Eight cushions sit between the vanes of a motorcycle's primary sprocket and those of its shaft coupling, four working in each direction, so 160,000 are needed a year. Measured from the shaft's axis at mid-height, each room runs from a hub at 17.8 mm radius to a cup wall at 27.3 mm, is 28 mm high, and lies between two flat vane faces that stand 45° apart, each 3.3 mm from the radial line it is parallel to. Toward the sprocket's closed end, hub and cup wall lean 5° toward the axis, and the two vane faces lean 5° together to one side. Each vane leaves a gap of 2.5 mm over its edge and 1.2 mm at its free end. The sprocket turns up to 5° either way, 75 N m puts 830 N on each of the four loaded cushions and short peaks 1,110 N, the unloaded four must not rattle, and engine oil surrounds them at 130 °C.

Hot oil decides the material: nitrile rubber in its hydrogenated grade, 80 Shore A, pressed and cured in a mould.

The block is a wedge that follows the vane faces but is 1 mm oversize on each. This 2 mm of squeeze just exceeds the 22.6 × 0.087 = 1.97 mm by which an unloaded room opens at 5° at the block's middle, so the block keeps touch there.

It lies against the cup wall and leaves 1.9 mm free at the hub, because rubber needs somewhere to bulge. At 5° a loaded room loses 0.53 cm³, more than the 0.27 cm³ that is free round the block; the rest goes into the gaps round the vanes, which are then about full. Upright, its 27.5 mm height would leave 0.5 mm in the room; as it leans, its corners touch floor and ceiling. Corners of 2.5 mm and edges of 1 mm add more space and help it out of the mould.

The loaded section is 7.6 × 27.5 mm, so 830 N makes 4 MPa and the peaks 5.3 MPa. That is high for rubber, but the room allows little more section. Life and permanent set are to be tested.

The part in OpenSCAD (millimetres):

```openscad
/*
Damper block. A wedge that is squeezed between two vanes and lies against the cup's wall; +X points outward.
The origin is at mid-height, midway between hub and cup wall, 22.6 mm from the shaft's axis; Z leans with the room.
*/

$fn = 96;

DRAFT = 5;
FLOOR_H = 19;
SHOULDER_D = 33;                     // carries the sprocket's top
SHOULDER_H = 48;
POCKET_D = 58;
POCKET_H = 33;
SEAT_H = 34;
VANE_N = 4;
VANE_T = 9;
BLOCK_H = 27.5;
BLOCK_R = 2.5;
BLOCK_EDGE_R = 1;
BLOCK_SQUEEZE = 1;                   // into each vane
BLOCK_CLEAR = 1.9;                   // room to bulge toward the hub
CHAMBER_H = SHOULDER_H - SEAT_H + POCKET_H - FLOOR_H;
SLOPE = tan(DRAFT);
HUB_FOOT_R = SHOULDER_D / 2 + (SHOULDER_H - FLOOR_H) * SLOPE;
WALL_FOOT_R = POCKET_D / 2 - (POCKET_H - CHAMBER_H) * SLOPE;
BLOCK_PCD = HUB_FOOT_R + WALL_FOOT_R - CHAMBER_H * SLOPE;
HALF_GAP = 90 / VANE_N;

depth = WALL_FOOT_R - HUB_FOOT_R;
vane = VANE_T / 2 - CHAMBER_H / 2 * SLOPE - BLOCK_SQUEEZE;

// centres of the rounded inner corner, and outer corner where the vane's side meets the wall's arc
inner_x = BLOCK_CLEAR - depth / 2 + BLOCK_R;
inner_y = (BLOCK_PCD / 2 + inner_x) * tan(HALF_GAP) - (vane + BLOCK_R) / cos(HALF_GAP);
wall_r = (BLOCK_PCD + depth) / 2;
wall_angle = HALF_GAP - asin((vane + BLOCK_R) / (wall_r - BLOCK_R));
outer_x = (wall_r - BLOCK_R) * cos(wall_angle) - BLOCK_PCD / 2;
outer_y = (wall_r - BLOCK_R) * sin(wall_angle);

// upright section from a corner's centre to the skin, with rounded top and bottom edges
module rim() {
    hull() {
        translate([0, -BLOCK_H / 2])
            square([BLOCK_R - BLOCK_EDGE_R, BLOCK_H]);
        for (side = [-1, 1])
            translate([BLOCK_R - BLOCK_EDGE_R, side * (BLOCK_H / 2 - BLOCK_EDGE_R)])
                circle(r = BLOCK_EDGE_R);
    }
}

module corner() {
    rotate_extrude()
        rim();
}

// the face that lies against the cup's wall, swept about the shaft's axis
module wall_face() {
    translate([-BLOCK_PCD / 2, 0, 0])
        rotate([0, 0, -wall_angle])
            rotate_extrude(angle = 2 * wall_angle, $fn = 360)
                translate([wall_r - BLOCK_R, 0])
                    rim($fn = 96);
}

module block() {
    hull() {
        for (side = [-1, 1]) {
            translate([inner_x, side * inner_y, 0])
                corner();
            translate([outer_x, side * outer_y, 0])
                corner();
        }
        wall_face();
    }
}

block();
```
